Please design the pull rod of a spring balancer that helps hold up a robot arm. Zero is the flat end of the lower eye, 56 x 50 mm, to which the rod is joined for good. At 835 mm the rod's end seats in a piston, in a recess 35.2 mm wide and 10 mm deep with a 17.5 mm hole through the middle. The piston must come off again for service.

In between, the rod slides through a plain bush of 35.1 mm bore, lined with bronze and PTFE. With the arm upright the bush lies from 185 to 211 mm, and it travels 236 mm up the rod as the arm leans out. The pull rises from 6.6 to 22 kN and never turns to push. The lower part is exposed to dust and damp, -15 to 40 °C. Quantity: 40 a year.

Strength is easy here; the sliding surface and the joints decide. The rod is sawn from S355 round bar, which welds to the eye without special care. It is 835 mm long and ground to 34.92 mm, which leaves room for hard chrome to bring it to 35 f7. The chrome gives the bush a hard face that dust and damp don't spoil. It must stop 30 mm short of the lower end, since chrome makes a weld crack and gives off poisonous fumes; the bush never comes below 185 mm, so paint can cover that end after welding.

The bush can only go on over the top end, where a sharp edge would score the PTFE lining. That edge therefore has a 2 mm chamfer, smoothed before chroming. It narrows the end face to 34.92 - 4 = 30.92 mm, which enters the bush freely and still seats on the piston all round its 17.5 mm hole.

The top end has an M16 thread 34 mm deep, so one screw through the piston's hole holds it and lets it off again. The springs push on the piston with 6.6 kN even with the arm upright, so a press must take their push before the balancer is opened or this screw loosened, and then ease them out until they are slack. Round the thread, below the chamfer, 958 - 201 = 757 mm² of steel remains, and 22 kN gives 29 MPa. The screw works harder, at 22,000 / 157 = 140 MPa, so it should be a high-strength one. As the rod is only pulled, its length raises no question of buckling.

The part in build123d (millimetres):

```python
"""Balancer rod."""

import math
from collections import namedtuple
from build123d import *

Holes = namedtuple("Holes", "plane points d depth tapped through head", defaults=(False, False, None))  # head: a counterbore, (d, depth)
X, Y, Z = Vector(1, 0, 0), Vector(0, 1, 0), Vector(0, 0, 1)
ON_FLOOR = (Align.CENTER, Align.CENTER, Align.MIN)


def facing(way, x=0, y=0, z=0):
    """The plane through a point that looks along way."""
    return Plane((x, y, z), x_dir=Y if abs(way.X) > 0.9 else X - way * way.X, z_dir=way)


PITCH = {3: 0.5, 4: 0.7, 5: 0.8, 6: 1, 8: 1.25, 10: 1.5, 12: 1.75, 16: 2, 20: 2.5, 24: 3}
DRILL_POINT = 140
LOWER_ARM = 1300
BALANCER_PIN = Vector(0, 335, 235)  # from the shoulder
EYE_REACH = 80
PISTON_ROD_D = 35
PISTON_DROP = 150
PISTON_ROD_GROUND = PISTON_ROD_D - 0.08  # f7 once it is hard-chromed
PISTON_ROD_L = LOWER_ARM - BALANCER_PIN.Z - EYE_REACH - PISTON_DROP
PISTON_ROD_LEAD_IN = 2  # the bush goes on over the top end; smoothed before chroming, to spare its lining
PISTON_ROD_TAP = Holes(facing(Z, z=PISTON_ROD_L), [(0, 0)], 16, 34, True)


def turned(profile):
    """A solid of revolution about z, from its section in (diameter, z)."""
    with BuildPart() as body:
        with BuildSketch(Plane.XZ):
            Polygon(*[(d / 2, z) for d, z in profile], align=None)
        revolve(axis=Axis.Z)
    return body.part


def drill(*patterns):
    """Drills, taps and counterbores patterns of holes in the part that is being built."""
    for holes in patterns:
        d, depth = holes.d, holes.depth
        section = [(0, 1), (holes.head[0], 1), (holes.head[0], -holes.head[1]), (d, -holes.head[1])] if holes.head else [(0, 1), (d, 1)]
        if holes.through:
            section += [(d, -depth - 1), (0, -depth - 1)]
        else:
            section += [(d, -depth)]
            if holes.tapped:
                d, depth = d - PITCH[d], depth + 3 * PITCH[d]
                section += [(d, -holes.depth), (d, -depth)]
            section += [(0, -depth - d / 2 / math.tan(math.radians(DRILL_POINT / 2)))]
        tool = turned(section)
        with Locations(holes.plane), Locations(*holes.points):
            add(tool, mode=Mode.SUBTRACT)


with BuildPart() as rod:
    Cylinder(PISTON_ROD_GROUND / 2, PISTON_ROD_L, align=ON_FLOOR)
    chamfer(rod.faces().sort_by(Axis.Z)[-1].edges(), PISTON_ROD_LEAD_IN)
    drill(PISTON_ROD_TAP)

result = rod.part
```
